Two aluminium sliders travel up and down aluminium columns, by hand, a few times a day. They must not rub metal on metal. Each slider wants a lining at its front and both sides: 72 pieces a year.

- The gap between slider and column is 3.1 mm. At the sides of one slider it is 3.5 mm, where extra float is wanted.
- The slider is 80 mm long. The flat part of its inner walls is 34.2 mm wide at the narrowest.
- The column's faces have a groove down the middle, 18 mm wide and 0.6 mm deep.
- Two M5 screw tips stand into the gap by 2.1 to 2.5 mm, at (-12.5, -17) and (12.5, 17) from the wall's centre.
- The front wall has an upright window, 46 × 12 mm, which should stay open.

A clamp behind the column presses it on the front lining with about 2.5 kN. Extruded columns vary in size from bar to bar. It runs dry.

Acetal slides dry on aluminium and is cheap enough to replace when worn. The piece is a plate 34 × 76 × 3 mm, which fills the narrowest flat wall and leaves 0.1 mm of running play in the 3.1 mm gap.

Since columns vary, the thickness is milled from 4 mm sheet and the last cut is set to the measured column. Bought 3 mm sheet could not follow it.

Two 5.2 mm holes drop over the screw tips, which hold the pad up and down without glue. The tips end at least 0.5 mm below the sliding face, and that is the wear allowance.

A 46 × 12 mm slot keeps the window open. It lies over the column's groove, where the pad bears nothing anyway. What does bear is (34 - 18) × 76 mm less the holes, about 1,170 mm². The clamp's 2.5 kN gives 2.1 MPa there on average. It presses off centre, mostly on one side of the slot, so the peak is some 10 MPa, which acetal still carries.

The model, in build123d:

```python
"""Pad. In acetal, faced to suit the column; in brass, it is the brake plate that the clamp lever bears on."""

from build123d import *

CORNER_R = 2
PAD_T = 3
PAD_W = 34
PAD_L = 76
PAD_HOLE = 5.2
PAD_SCREW, WINDOW_W, WINDOW_L = (12.5, 17), 12, 46


def corners(x, y):
    return [(-x, -y), (x, -y), (x, y), (-x, y)]


with BuildPart() as pad:
    with BuildSketch():
        RectangleRounded(PAD_W, PAD_L, CORNER_R)
        SlotOverall(WINDOW_L, WINDOW_W, rotation=90, mode=Mode.SUBTRACT)
        with Locations(*corners(*PAD_SCREW)[::2]):
            Circle(PAD_HOLE / 2, mode=Mode.SUBTRACT)
    extrude(amount=PAD_T / 2, both=True)

result = pad.part
```
